In a dough mixer's coupling, a driving plate slides on a hub and is held up by a coil spring. If the mating half lands on it, the plate sinks and springs back. A part is needed between spring and plate.

- Hub: 56 mm across, with two flats 40 mm apart. The flats end at a shoulder 12 mm below the plate's rest position.
- Plate: its opening is 64 mm long and 40.2 mm wide, and it also floats 4 mm each way along the flats.
- Spring: 58 mm inside, 66 mm outside. It presses with 33 N at rest and 88 N when the plate is 10 mm down.
- The plate must be able to sink at least 8 mm, and must be stopped before 11 mm.
- The part turns with the hub at 47 rpm. Light grease, some dust.

Quantity: 1,000 a year.

At the ends of the plate's opening the spring would have nothing to press on: the opening reaches 32 mm from the axis, and 36 mm when the plate has floated, while the spring's coil lies at 29 to 33 mm. A flat ring between them carries the spring all round and lets the plate slide sideways without dragging the coil along.

I make it 70 mm across, 2 mm past the spring on each side. The hole follows the hub, 56.5 mm round with flats 40.5 mm apart, so it slides with 0.25 mm a side and cannot turn. The same flats give the stop: they land on the hub's shoulder. With 2 mm of thickness, the plate sinks 12 − 2 = 10 mm.

At 88 N the load is small, so 2 mm S235 is enough; the narrowest part of the ring is 6.75 mm. It is laser-cut, tumbled so that no burr scrapes the hub, and zinc plated.

The model, in OpenSCAD:

```openscad
// Dog seat.

$fn = 96;

SKIN = 2;
DOG_HUB_D = 56;
DOG_FLATS = 40;
DOG_D = 92;
SPRING_D = 66;

eps = 0.01;

module dog_hole() {
    intersection() {
        circle(r = DOG_HUB_D / 2 + 0.25);
        square([DOG_D, DOG_FLATS + 0.5], center = true);
    }
}

difference() {
    cylinder(h = SKIN, d = SPRING_D + 4);
    translate([0, 0, -eps])
        linear_extrude(height = SKIN + 2 * eps)
            dog_hole();
}
```
